Under each front corner of a delivery robot, two round skids protect a sensor from kerbs. They run fore and aft, 16 mm thick, with their axes 73 mm apart. Only the outer skid is fixed to the robot; your part, used in pairs 90 mm apart, carries the inner one.

Each skid has a flat seat facing the other, 5.5 mm from its axis, with room for a diameter of 16. The flat is 11.6 mm high. An M5 screw comes through each skid on the common axis and stands 11.5 mm out of the seat.

When the robot grounds, 200 N push up on the middle of the inner skid. The sensor's line of sight passes 55 mm above your axis. Wet streets, grit, salt. Forty a year.

The seats are 73 - 2 x 5.5 = 62 mm apart, so that is the length. A plain round bar is the simplest piece that spans it: 15 mm of 6061-T6, turned, with M5 threads 13 mm deep in both ends for screws that reach 11.5 mm.

Each of the pair takes 100 N at 67.5 mm from the fixed end, or 6.75 N m. Across the threaded end that is 6,750 x 7.5/2,454 = 21 MPa. The joint matters more: it tilts over a flat 11.6 mm high, so the screw must clamp with at least 6.75/0.0058 = 1.2 kN, which a tightened M5 does.

Fifteen millimetres drop into the 16 mm seats with 0.5 mm all round and leave 47.5 mm below the sensor's line of sight. Both ends have 0.5 mm chamfers, so that no burr keeps the faces apart.

The part in OpenSCAD (millimetres):

```openscad
// Guard bar.

$fn = 96;

PITCH = 0.8; // M5
BAR_THREAD = 13;
EDGE = 0.5;
HALF = 185;
PROFILE = 20;
MID = HALF - PROFILE / 2;
SKID_XS = [MID, 102];
HOOP_D = 15;
SKID_SEAT = 5.5;
HOOP_BAR_L = SKID_XS[0] - SKID_XS[1] - 2 * SKID_SEAT;
eps = 0.01;

function drill_depth(depth) = depth + 3 * PITCH;

// Round bar with chamfered ends.
module rod(d, length) {
    hull() {
        cylinder(d = d - 2 * EDGE, h = length);
        translate([0, 0, EDGE])
            cylinder(d = d, h = length - 2 * EDGE);
    }
}

// Blind thread, drilled three pitches deeper.
module tapped(d, depth) {
    translate([0, 0, -depth])
        cylinder(d = d, h = depth + eps);
    translate([0, 0, -drill_depth(depth)])
        cylinder(d = d - PITCH, h = drill_depth(depth) + eps);
}

difference() {
    rod(HOOP_D, HOOP_BAR_L);
    mirror([0, 0, 1])
        tapped(5, BAR_THREAD);
    translate([0, 0, HOOP_BAR_L])
        tapped(5, BAR_THREAD);
}
```
